Mechanics let air out of a brake caliper through a screw that must otherwise stay tight. Depths and heights are from the boss's face.
- Boss: M8 thread, 10 mm deep, in a 6.8 mm hole drilled 13 mm deep with a 118° point. A 3 mm passage continues from its centre to the fluid.
- Fluid: DOT 4, up to 16 MPa when shut.
- Opening: up to one and a half turns, without taking the screw out. Air and fluid must leave through the screw into a flexible tube pushed over its end.
- Tightening: 8 N m, with a 10 mm spanner.
- A rubber cap must snap onto the outer end.
- Salt spray; 200,000 a year.

The seal is metal on metal: a 90° cone on the screw's tip meets the edge of the 3 mm passage. That thin ring needs little force, since 16 MPa on it pushes back with only 113 N.

Behind the cone the screw is 5.6 mm thick in the 6.8 mm hole. When the cone lifts, fluid flows around it, enters a 2 mm cross hole and leaves through a 3 mm bore. The bore stops just past the cross hole, so the cone stays closed.

Outside are a hexagon 10 mm across flats and a 7 mm nipple for the tube. The nipple's tapered tip helps tube and cap on, and its 5.6 mm groove, 3 mm wide, holds the cap. The screw is cold headed from 23MnB4 with a rolled thread, then drilled, tempered and zinc plated.

CAD program (CadQuery, mm):

```python
"""Bleed screw."""

import math
import cadquery as cq

PASSAGE_D = 3
BLEED_DEPTH = 13


def turned(profile):
    """A body of revolution about z from (radius, height) corners."""
    return cq.Workplane("XZ").polyline(profile).close().revolve(360, (0, 0, 0), (0, 1, 0))


def ring(outer, inner, start, height):
    return cq.Workplane("XY", origin=(0, 0, start)).circle(outer / 2).circle(inner / 2).extrude(height)


def hexagon(across, start, height):
    corners = across / math.cos(math.radians(30))
    return cq.Workplane("XY", origin=(0, 0, start)).polygon(6, corners).extrude(height)


BLEED_SEAT = BLEED_DEPTH + (6.8 - PASSAGE_D) / 2 / math.tan(math.radians(59))
BLEED_TIP = [(0, -BLEED_SEAT - 0.5), (1, -BLEED_SEAT - 0.5), (2.8, 1.3 - BLEED_SEAT), (2.8, -8.7)]
BLEED_HEX, BLEED_TOP, BLEED_CROSS, NIPPLE_GROOVE = (10, 2.5, 5.5), 18, -10.6, (5.6, 9.5, 3)
BLEED_NIPPLE = [(3.5, sum(BLEED_HEX[1:])), (3.5, BLEED_TOP - 1.5), (2.6, BLEED_TOP), (0, BLEED_TOP)]

# The passage ends in the drill's 118 degree point
passage_end = BLEED_CROSS - 0.5
passage = turned([
    (0, BLEED_TOP + 3),
    (PASSAGE_D / 2, BLEED_TOP + 3),
    (PASSAGE_D / 2, passage_end),
    (0, passage_end - PASSAGE_D / 2 / math.tan(math.radians(59))),
])
cross_hole = cq.Workplane("YZ", origin=(0, 0, BLEED_CROSS)).circle(1).extrude(5, both=True)

result = (
    turned(BLEED_TIP + [(4, -8), (4, BLEED_HEX[1])] + BLEED_NIPPLE)
    .union(hexagon(*BLEED_HEX))
    .cut(ring(8, *NIPPLE_GROOVE))
    .cut(passage)
    .cut(cross_hole)
)
```
